A camera looks down into a dark chamber through a square steel tube. This piece closes the tube's top except for the light path, and carries the camera's bracket. 800 a year.

Datum: the optical axis and the tube's top edge.
- Tube: 90 mm square outside, 2 mm wall, centred on the axis, steel.
- Optics: the lowest ring is 52 mm across with a 42 mm clear bore, its underside 8.5 mm up. A foam collar, 42 mm bore and 60 mm outside, seals the gap.
- Bracket: a flat upright plate, 64 mm wide, whose front face stands 48 mm behind the axis. Two M4 screws from behind, at x = ±20 mm, 15.5 mm up.
- The lens body above starts 37.5 mm up and sweeps a 42 mm radius when it is screwed in.

Camera and optics weigh 0.75 kg, all hung from the bracket. No light may get past.

Closing the tube and holding the bracket can be one bent sheet: a flat lid with a flange turned up at the back. It is laser-cut from 1.5 mm DC01 steel, welded to the tube and coated black with it.

The lid is 90 mm wide, like the tube. Its bend begins right at the tube's rear face, so the flat part covers all four walls for the weld. With a 3 mm outside radius, the flange's rear face then comes to 48 mm from the axis, where the bracket wants it.

The optics pull with 7.4 N at 48 mm. At the bend that gives 7.4 × 48 ÷ (90 × 1.5² / 6) = 11 MPa, so no gussets are needed.

The flange ends 27.5 mm above the tube, 10 mm below the lens body. Its M4 nuts are pressed in from the front, as nobody could hold loose ones beside the optics. The light hole is 42 mm, matching the ring's bore, and leaves a flat seat for the collar.

The part in CadQuery (millimetres):

```python
"""Tower cap. The optical axis is at x = 0, y = 138, the tube's top edge at z = 507.5; y runs to the back."""

import cadquery as cq

SIDES = (-1, 1)
T = 1.5
BEND = 2 * T  # outside radius
CLINCH_M4 = 5.4
CEILING = 391
DECK = CEILING + T
AXIS_Y = 138  # the optical axis
TOWER = 90
TOWER_H = 115
CAP_Z = DECK + TOWER_H + T
STAND_Y = AXIS_Y + TOWER / 2 + BEND  # clear of the lens's corners at any turn of its thread

STAND_SCREWS = [(s * 20, 14) for s in SIDES]

cap = (
    cq.Workplane("YZ")
    .polyline([
        (AXIS_Y - TOWER / 2, CAP_Z - T),
        (STAND_Y, CAP_Z - T),
        (STAND_Y, CAP_Z + 26),
        (STAND_Y - T, CAP_Z + 26),
        (STAND_Y - T, CAP_Z),
        (AXIS_Y - TOWER / 2, CAP_Z),
    ])
    .close()
    .extrude(TOWER / 2, both=True)
)
cap = cap.edges(cq.selectors.NearestToPointSelector((0, STAND_Y, CAP_Z - T))).fillet(BEND)
cap = cap.edges(cq.selectors.NearestToPointSelector((0, STAND_Y - T, CAP_Z))).fillet(BEND - T)

opening = cq.Workplane("XY", origin=(0, AXIS_Y, CAP_Z)).circle(42 / 2).extrude(-T)
screws = (
    cq.Workplane("XZ", origin=(0, STAND_Y, CAP_Z))
    .pushPoints(STAND_SCREWS)
    .circle(CLINCH_M4 / 2)
    .extrude(T)
)

result = cap.cut(opening).cut(screws)
```
